A jack's oil tank is a tube clamped between a pump block and a cap by one M8 bolt along its axis. This spacer sits on the bolt, inside the tank, and decides how far the joint closes.

- Tank tube: 100 mm long, 72.2 mm inside. Each end enters a groove 4 mm deep, one in the block and one in the cap.
- A rubber ring, 2 mm thick, lies at the bottom of each groove and should be squeezed by about 20%.
- The spacer bears on the flat faces of block and cap, beside the grooves.
- The bolt may be tightened to 15 kN.
- It stands in hydraulic oil and should displace little of it.
- 2,000 a year.

Without a spacer, the bolt's full force would go into the rubber. The length follows from the squeeze. A 2 mm ring pressed to 1.6 mm in a 4 mm groove lets the tube in by 2.4 mm at each end, so the sleeve is 100 − 2 × 2.4 = 95.2 mm long. An error of 0.1 mm changes the squeeze by only 2.5 points at each ring.

Stock tube of 12.7 mm with a 2 mm wall slides over the bolt with 0.7 mm of play and takes up only about 12 cm³ of the tank. Its section is 67 mm², so 15 kN gives 223 MPa, within the 355 MPa yield of S355.

It is sawn, then faced at both ends, because the ends set the length and must be square. Blackening is enough in oil.

The model, in CadQuery:

```python
"""Tie sleeve."""

import cadquery as cq

TANK_L = 100
TANK_SEAT = 2.4
TIE_SLEEVE = (12.7, 2, TANK_L - 2 * TANK_SEAT)  # takes the bolt's force, so that the gaskets are squeezed 20%: diameter, wall, length


def make_sleeve(d, wall, length):
    return make_washer(d - 2 * wall, d, length)


def make_washer(inside, outside, t):
    return cq.Workplane("XY").circle(outside / 2).circle(inside / 2).extrude(t)


result = make_sleeve(*TIE_SLEEVE)
```
